Between the gear case of a valve actuator and its front cover, this part keeps out hose water and floods to IP67 at -20 to 50 °C, with greased gears inside. The case's rim is 4 mm wide; with the motor barrel's centre as datum, its outer edge follows the 90 mm barrel, then runs 34 mm above and below the centreline to x = 81, widens to 43 mm at x = 90 and ends at x = 116.5 with 6 mm corners, and M5 screws stand at (-37, ±24), (23, ±35) and (110.5, ±37), the first four in round lugs of 12 mm. Tightened, the cover should stand 1.2 mm off the rim, where its bosses leave the gears 0.7 mm of end play; 3,000 a year are needed.

A rim of 4 mm has no room for an O-ring groove: one 2.7 mm wide would leave walls of 0.65 mm. A flat gasket uses the whole width instead.

I cut it from 1.5 mm nitrile sheet, which stands the grease. At the 1.2 mm gap it is squeezed by a fifth. The gears would bind only if it were crushed to 0.5 mm, a third of its thickness.

The outside follows the case, and the band is 4 mm wide like the rim. At each screw it grows into an eye of 6 mm radius, because water can also come in along a screw. The holes are 5.3 mm, which leaves 3.35 mm of rubber round them and lets the screws place the limp sheet.

A steel-rule die cuts outline, opening and holes in one stroke, and needs webs of about 3 mm. The shape is the same above and below the centreline, so either face may go to the cover.

CAD program (CadQuery, mm):

```python
"""Gear gasket. The origin is on the actuator's output axis; the motor barrel's centre, the brief's datum, is at x = -39."""

from math import radians, tan
import cadquery as cq

LUG_R = 6
GASKET_T = 1.5
GASKET_W = 4
GASKET_HOLE = 5.3
BARREL_X, BARREL_R, WAIST_Z, FLARE_X, END_X, END_Z = -39, 45, 34, 42, 77.5, 43
GEAR_SCREWS = [(x, s * z) for x, z in ((-76, 24), (-16, 35), (END_X - LUG_R, END_Z - LUG_R)) for s in (-1, 1)]


def rounds(places, d):
    return cq.Workplane("XY").pushPoints(places).circle(d / 2).extrude(GASKET_T)


def waist(inset=0):
    """The gear case to the right of the motor barrel."""
    low, high, flare = WAIST_Z - inset, END_Z - inset, FLARE_X + inset * tan(radians(22.5))
    half = [(BARREL_X, low), (flare, low), (flare + high - low, high), (END_X - inset, high)]
    return (
        cq.Workplane("XY")
        .polyline([(x, -z) for x, z in half] + half[::-1])
        .close()
        .extrude(GASKET_T)
        .edges("|Z and >X")
        .fillet(LUG_R - inset)
    )


def gear_case(inset=0):
    return waist(inset).union(rounds([(BARREL_X, 0)], 2 * (BARREL_R - inset)))


outside = gear_case().union(rounds(GEAR_SCREWS[:4], 2 * LUG_R))
inside = gear_case(GASKET_W).cut(rounds(GEAR_SCREWS, 2 * LUG_R))

result = outside.cut(inside).cut(rounds(GEAR_SCREWS, GASKET_HOLE))
```
